The underside of a mist basin has a round opening of 106 mm, closed by a removable plate that carries the four ultrasonic discs. A technician takes it off from below, by hand, whenever discs wear out.

Zero is the centre of the opening on its sealing face. An O-ring of 110 × 3 mm lies in a groove 2.3 mm deep in that face, from radius 55 to 59. Six M4 threads sit at radius 64, the first at 15 degrees, 60 degrees apart. The disc holders have an M28 stem, a 41 mm head inside the basin and a 34 mm nut outside; they go at (±22, ±22). A drain connection with a 15.8 mm spigot belongs at (−44, 0) and must empty the basin completely.

Dilute hydrogen peroxide stands on the plate all day, up to 80 mm deep. 200 a year.

At 80 mm the liquid presses with only about 7 N. The O-ring sets the task: it is squeezed by 0.7 mm, and the plate must stay flat between screws 64 mm apart. Sheet plastic would bow and creep there, so the plate is 2.5 mm stainless 316, which also resists peroxide and lets the drain connection be welded on.

It is a laser-cut disc of 142 mm, tumbled, then pickled and passivated only after the drain connection is welded on, because the weld's heat spoils the passive layer. That leaves 7 mm from the screw centres to the edge. No screw hole lies inside the seal.

The disc holders get 28.5 mm holes, and their heads clear each other by 3 mm. The drain's 16 mm hole ends at radius 52, still 3 mm inside the O-ring. The connection can sit flush in it, and since the plate is the lowest face of the basin, nothing stays behind but a film.

The model, in CadQuery:

```python
"""Transducer plate. Z = 0 is its underside; the sealing face, the brief's zero, is at Z = 2.5."""

import math
import cadquery as cq

WALL = 2.5  # thickness of the sheet


def four(x, y, y0=0):
    return [(i * x, y0 + j * y) for j in (-1, 1) for i in (-1, 1)]


def ring_of(r, count, start=0):
    return [(r * math.cos(a), r * math.sin(a)) for a in (math.radians(start + 360 * k / count) for k in range(count))]


CLEAR = {3: 3.4, 4: 4.5, 5: 5.5, 6: 6.6}  # clearance holes, ISO 273
DISC_PLATE = 142
DISCS = four(22, 22)
DISC_HOLE = 28.5
DISC_SCREWS = ring_of(64, 6, 15)
SUMP = (-44, 0)
SUMP_SPIGOT = 16

result = (
    cq.Workplane("XY")
    .circle(DISC_PLATE / 2)
    .pushPoints(DISCS)
    .circle(DISC_HOLE / 2)
    .pushPoints([SUMP])
    .circle(SUMP_SPIGOT / 2)
    .pushPoints(DISC_SCREWS)
    .circle(CLEAR[4] / 2)
    .extrude(WALL)
)
```
